Each digit of an air-driven therapy glove ends in an anchor on top of the fingertip. It takes the thrust of the last bellows, and 50,000 are needed a year.

Take the middle of its underside as datum, with y toward the fingertip and z up. The bellows arrives from behind on the axis z = 9, and its face stands at y = -9. Its neck is 8 mm with an 8.8 mm bead. An end plug is already welded in the neck: 7.5 mm in diameter, narrowing to a flat front of 6.8 mm at y = -3.7. From that front a springy fork 3 mm high runs on to y = 1.2. Its two prongs stand 1.4 apart and carry 0.45 barbs facing back at y = 0.

Under the cloth, a tab sends up two 2.9 mm pegs at y = ±4.5, reaching 1.9 into your part. Your part is glued to the pegs and to the cloth. Thrust is up to 10.3 N and pull 6.8 N: 4.7 from the vacuum and 2.1 from the bellows' folds at full stretch. The wearer bumps it on tables and cups.

The welded plug cannot be taken apart, so it has to enter from behind and lock by itself. The rear wall has a 9 mm hole, flared at the mouth, that passes the 8.8 bead. Inside stands an upright web, 1.3 mm thick, with its edge at y = -3.7. The plug's flat front bears on that edge: 10.3 N over 1.3 × 6.8 mm is 1.2 MPa. The fork straddles the web, and its barbs drop into an eye 3.2 mm high with 0.1 mm of play, which takes the pull.

The outside is a round-topped collar, 14 mm wide at the axis and 16 high. It slopes down to 2 mm at the front so that it slides off a table edge. Both sides are open from z = 2 to 13.5. Slides form the web and eye through these windows, and the assembler can see the fork snap.

ABS, injection moulded, with a 2 mm floor and two 3 mm holes for the pegs.

The part in FreeCAD (millimetres):

```python
"""Tip anchor."""

import math
import FreeCAD as App
import Part
from FreeCAD import Vector

DRAFT = 1


def tan(degrees):
    return math.tan(math.radians(degrees))


ANCHOR_W = 16
ANCHOR_L = 18
ANCHOR_H = 17
ANCHOR_END = 1.5
ANCHOR_FLOOR = 2
AIR_Z = 9  # the bellows' axis over the cloth
TIP_W, TIP_COLLAR, TIP_WINDOW, TIP_WALL = 14, 8, 13.5, 1.3
PEG_D = 3
PEG_Y = 4.5
NECK_D = 8
NECK_L = 4.5
BEAD = 0.4
TIP_HOLE, TIP_LEAD = NECK_D + 2 * BEAD + 0.2, 0.4  # the neck's bead passes freely into the tip anchor
FORK_W = 3
FORK_CATCH = 0
FORK_END = 1.2
NEOPRENE = 2


def face(points):
    return Part.Face(Part.makePolygon(points + points[:1]))


def turned(profile):
    """A body of revolution about y, from (radius, y) points."""
    return face([Vector(r, y, 0) for r, y in profile]).revolve(Vector(0, 0, 0), Vector(0, 1, 0), 360)


def peg_holes():
    return [Part.makeCylinder(PEG_D / 2, ANCHOR_FLOOR + NEOPRENE + 1, Vector(0, y, -NEOPRENE - 1)) for y in (-PEG_Y, PEG_Y)]


def window_outline(x, grow):
    """The window's outline at x, with every side moved outward by grow."""
    slope = (ANCHOR_L - TIP_COLLAR) / (AIR_Z + TIP_W / 2 - ANCHOR_FLOOR)
    slant = math.hypot(1, slope)
    back, floor, top = ANCHOR_END - ANCHOR_L / 2 - grow, ANCHOR_FLOOR - grow, TIP_WINDOW + grow
    nose = lambda z: ANCHOR_L / 2 - (z - ANCHOR_FLOOR) * slope - (TIP_WALL - grow) * slant
    bend = 3 + grow * (slant - 1) / slope  # where the upright front meets the sloped nose
    points = [(back, floor), (nose(bend), floor), (nose(bend), bend), (nose(top), top), (back, top)]
    return Part.makePolygon([Vector(x, y, z) for y, z in points + points[:1]])


def tip_window():
    """The opening through both sides of the tip anchor, widening from its middle outward."""
    side = Part.makeLoft([window_outline(0, 0), window_outline(ANCHOR_W, ANCHOR_W * tan(0.6))], True, True)
    window = side.fuse(side.mirror(Vector(0, 0, 0), Vector(1, 0, 0)))
    # a web in the nose, which the end plug bears on, with an eye for its fork
    web = Part.makeBox(TIP_WALL, ANCHOR_L, 2 * ANCHOR_H, Vector(-TIP_WALL / 2, CAP_Y, -ANCHOR_H))
    eye = Part.makeBox(2 * TIP_WALL, FORK_END - FORK_CATCH + 0.2, FORK_W + 0.2,
                       Vector(-TIP_WALL, FORK_CATCH - 0.1, AIR_Z - (FORK_W + 0.2) / 2))
    return window.cut(web).fuse(eye)


def tip_hole():
    """The hole for the last neck, with its lead-in."""
    r, back = TIP_HOLE / 2, -ANCHOR_L / 2
    hole = turned([(0, back - 0.1), (r + TIP_LEAD + 0.2, back - 0.1), (r + TIP_LEAD + 0.2, back - 0.05), (r, back + TIP_LEAD + 0.15), (r, back + 2), (0, back + 2)])
    return hole.translated(Vector(0, 0, AIR_Z))


FLANGE_Y = ANCHOR_L / 2 - NECK_L
CAP_T = 0.8
CAP_Y = CAP_T - FLANGE_Y

high, half = AIR_Z + TIP_W / 2, ANCHOR_L / 2

foot = TIP_W / 2 + AIR_Z * tan(DRAFT)
left, right = Vector(-TIP_W / 2, -ANCHOR_L, AIR_Z), Vector(TIP_W / 2, -ANCHOR_L, AIR_Z)
foot_left, foot_right = Vector(-foot, -ANCHOR_L, 0), Vector(foot, -ANCHOR_L, 0)
section = Part.Wire([
    Part.LineSegment(left, foot_left).toShape(),
    Part.LineSegment(foot_left, foot_right).toShape(),
    Part.LineSegment(foot_right, right).toShape(),
    Part.Arc(right, Vector(0, -ANCHOR_L, high), left).toShape(),
])
anchor = Part.Face(section).extrude(Vector(0, 2 * ANCHOR_L, 0))

# collar and sloped nose
side = [(-half, 0), (half, 0), (half, ANCHOR_FLOOR), (TIP_COLLAR - half - 0.7, high + 1), (0.2 - half, high + 1)]
anchor = anchor.common(face([Vector(-ANCHOR_W, y, z) for y, z in side]).extrude(Vector(2 * ANCHOR_W, 0, 0)))

anchor = anchor.cut([tip_window(), *peg_holes()])
anchor = anchor.cut(tip_hole())

result = anchor
Part.show(result)
```
